- Normally idle. When a crawler drives over a weld bead, the lower run of its track belt rises, and the belt's teeth must slide under this part in either direction.
- Datum: the foot of an aluminium post, 10 mm thick along the track and 46 mm wide between two side plates. The post has an M3 thread along the track, 6 mm above its foot.
- Belt: polyurethane, 40 mm wide, tooth pitch 9.525 mm. On flat steel the tooth tips run 4.1 mm below the foot; screw heads in notches of the teeth stay 0.5 mm lower than the tips.
- Load: up to 600 N upward.
- Wet and gritty, with no lubrication.
- 800 a year.

Acetal slides dry on the polyurethane teeth and doesn't mind water. The shoe is sawn from strip, and a groove and two ramps are milled, so it needs no mould.

It sits on the post like a saddle. The groove is 10.2 mm wide, and its floor bears on the post's foot, so 600 N spreads over 10 x 36 mm at about 1.7 MPa. The single M3 screw, through one cheek, only keeps the shoe from dropping off.

Below the foot there are 2 mm of sole, which leaves 2.1 mm to the teeth, so on flat steel nothing rubs. The flat of the sole is 11 mm long, more than one tooth pitch, and therefore always has a tooth under it. Ramps of 30° at both ends rise 3.75 mm and lead the next tooth in, whichever way the track runs. A width of 36 mm covers most of the belt and stays 5 mm clear of each side plate.

The part in FreeCAD (millimetres):

```python
"""Track shoe. A saddle on the post's foot, which lies at z = 0: the belt's teeth slide over it when a weld lifts the lower run"""

from math import radians, tan

import FreeCAD as App
import Part
from FreeCAD import Vector

CLEAR = {2.5: 2.9, 3: 3.4, 4: 4.5, 5: 5.5}  # clearance holes
POST_T = 10
SHOE_L, SHOE_W, SHOE_H, SHOE_SOLE, SHOE_PLAY = 24, 36, 12, 2, 0.2
SHOE_RAMP, SHOE_SLOPE, SHOE_SCREW = 6.5, 30, 6  # the screw lies this far above the post's foot

end, rise = SHOE_L / 2, SHOE_RAMP * tan(radians(SHOE_SLOPE))
half = [(end - SHOE_RAMP, -SHOE_SOLE), (end, rise - SHOE_SOLE), (end, SHOE_H - SHOE_SOLE)]
outline = half + [(-x, z) for x, z in half[::-1]]
profile = Part.makePolygon([Vector(x, -SHOE_W / 2, z) for x, z in outline + outline[:1]])
shoe = Part.Face(profile).extrude(Vector(0, SHOE_W, 0))

slot = POST_T + SHOE_PLAY
shoe = shoe.cut(Part.makeBox(slot, SHOE_W, SHOE_H, Vector(-slot / 2, -SHOE_W / 2, 0)))
shoe = shoe.cut(Part.makeCylinder(CLEAR[3] / 2, end, Vector(end, 0, SHOE_SCREW), Vector(-1, 0, 0)))

result = shoe
Part.show(result)
```
